A wafer cassette on a sliding stage must stand so that its slots line up with lifting combs. The stop at its rear end sets this.
- Origin: middle of the wafer row, on the nest plate's top face; y rearward.
- The cassette's H-bar end rests against the stop at y 101.6: half the row, 76.2 mm, plus 25.4 mm to the first slot. This must be adjustable by 2 mm either way.
- The nest plate is 188 mm wide here and reaches y 150.5.
- The stop's screws go through the nest plate into two M5 threads in the stage, at x ±88 and y 130.5.
- Two lifting blades rise through it. With the stage in, they reach x ±60 and y 85; with it out, they stand behind y 140.
- Sensor blocks at x ±70 to ±94 end at y 70.5.
- The operator may push the cassette against the stop with 20 N.
- Hands touch it, and it is wiped with dilute isopropanol.
- Yearly need: 60.

The face that meets the cassette has to stand square on the plate, so I mill wall, cheeks and foot from one block of 6061-T6 in one set-up, on an underside that is faced first. A bent bracket would need its angle checked. The two blind holes in the wall's face, 6 mm wide and 4 mm deep, need another set-up; nothing on the machine fits into them, so they can be left out; the model still has them. The block is then anodised.

The wall is 166 mm wide, 13 mm thick and 35 mm high. Two cheeks, 145 mm apart, run 29 mm forward beside the cassette's end. They stand 12.5 mm outside the blades and stop 2.1 mm short of the sensor blocks, so the adjustment just fits.

The foot reaches 36 mm back from the face, to y 137.6, which leaves 2.4 mm to the blades when the stage is out, and 0.4 mm with the stop set fully back. It is 8 mm thick and has two slotted holes for M5 screws, which give the 2 mm of adjustment either way.

A 20 N push at the top edge makes 0.7 N m. With the stop set fully forward, the screws stand 5.1 mm in front of the foot's rear edge, so they share 700 / 5.1 = 137 N, which is little for M5. The upper edges of wall, cheeks and foot and all their upright corners are chamfered 0.5 mm for the hands. With only the tops of wall and cheeks chamfered, the foot's rim and the corners would stay sharp where hands set the cassette down.

The model, in OpenSCAD:

```openscad
// Cassette stop. Its origin is the foot of the face that meets the cassette, 101.6 mm behind the brief's.
// BATCH_Y, H_BAR_Y and STOP_SCREW_Y count from a machine datum 155.5 mm behind the brief's.

$fn = 96;

SIDES = [-1, 1];
CLEAR_5 = 5.5;
EDGE = 0.5;
SLOTS = 25;
SLOT_PITCH = 6.35;
FIRST_SLOT = 25.4;
BATCH_Y = -155.5;
NEST_EAR_HALF = 94;
H_BAR_Y = BATCH_Y + (SLOTS - 1) * SLOT_PITCH / 2 + FIRST_SLOT;
STOP_HALF = 83;
STOP_T = 13;
STOP_H = 35;
STOP_FOOT = 36;
STOP_FOOT_T = 8;
STOP_SCREW_X = 88;
STOP_SCREW_Y = -25;
STOP_CHEEK = [10.5, 29];
STOP_R = 4.5;
STOP_HOLES = [for (s = SIDES) [s * 24.5, 0, 24]];
STOP_HOLE = [6, 4];  // diameter, depth
eps = 0.01;

// A rectangle between its edges.
module span(u0, u1, v0, v1) {
    translate([u0, v0]) square([u1 - u0, v1 - v0]);
}

// A block on the plate, chamfered around the top and down its upright corners.
module block(half, front, rear, high) {
    hull() {
        linear_extrude(high - EDGE) {
            span(-half + EDGE, half - EDGE, front, rear);
            span(-half, half, front + EDGE, rear - EDGE);
        }
        linear_extrude(high)
            span(-half + EDGE, half - EDGE, front + EDGE, rear - EDGE);
    }
}

// A cone or cylinder in each corner of the space between the cheeks, hulled.
module between_cheeks(h, r1, r2) {
    x = STOP_HALF - STOP_CHEEK[0] - STOP_R;
    hull()
        for (s = SIDES, y = [-STOP_R, STOP_R - 2 * STOP_CHEEK[1]])
            translate([s * x, y, 0]) cylinder(h = h, r1 = r1, r2 = r2);
}

// The space between the cheeks, with round corners and a chamfered rim and mouth.
module cavity() {
    translate([0, 0, -eps])
        between_cheeks(STOP_H + 2 * eps, STOP_R, STOP_R);
    translate([0, 0, STOP_H - EDGE])
        between_cheeks(EDGE + eps, STOP_R, STOP_R + EDGE + eps);
    // the mouth, which chamfers the cheeks' inner upright corners
    x = STOP_HALF - STOP_CHEEK[0];
    translate([0, -STOP_CHEEK[1], -eps])
        linear_extrude(STOP_H + 2 * eps)
            polygon([[-x - 2 * EDGE, -EDGE], [x + 2 * EDGE, -EDGE], [x - EDGE, 2 * EDGE], [EDGE - x, 2 * EDGE]]);
}

module foot() {
    difference() {
        union() {
            block(NEST_EAR_HALF, 0, STOP_FOOT, STOP_FOOT_T);
            // fillets between the ears and the cheeks, with the foot's chamfer
            for (s = SIDES) scale([s, 1, 1])
                difference() {
                    linear_extrude(STOP_FOOT_T)
                        span(STOP_HALF - 1, STOP_HALF + STOP_R, -STOP_R, 1);
                    translate([STOP_HALF + STOP_R, -STOP_R, -eps])
                        cylinder(h = STOP_FOOT_T + 2 * eps, r = STOP_R);
                    translate([STOP_HALF + STOP_R, -STOP_R, STOP_FOOT_T - EDGE])
                        cylinder(h = 2 * EDGE, r1 = STOP_R, r2 = STOP_R + 2 * EDGE);
                }
        }
        // screw slots
        for (s = SIDES)
            translate([s * STOP_SCREW_X, STOP_SCREW_Y - H_BAR_Y, -eps])
                linear_extrude(STOP_FOOT_T + 2 * eps)
                    hull()
                        for (y = [-2, 2])
                            translate([0, y]) circle(d = CLEAR_5);
    }
}

module bored(places, d, depth) {
    for (place = places)
        translate(place) rotate([-90, 0, 0])
            translate([0, 0, -eps]) cylinder(d = d, h = depth + eps);
}

difference() {
    union() {
        block(STOP_HALF, -STOP_CHEEK[1], STOP_T, STOP_H);  // the wall and its cheeks
        foot();
    }
    cavity();
    bored(STOP_HOLES, STOP_HOLE[0], STOP_HOLE[1]);
}
```
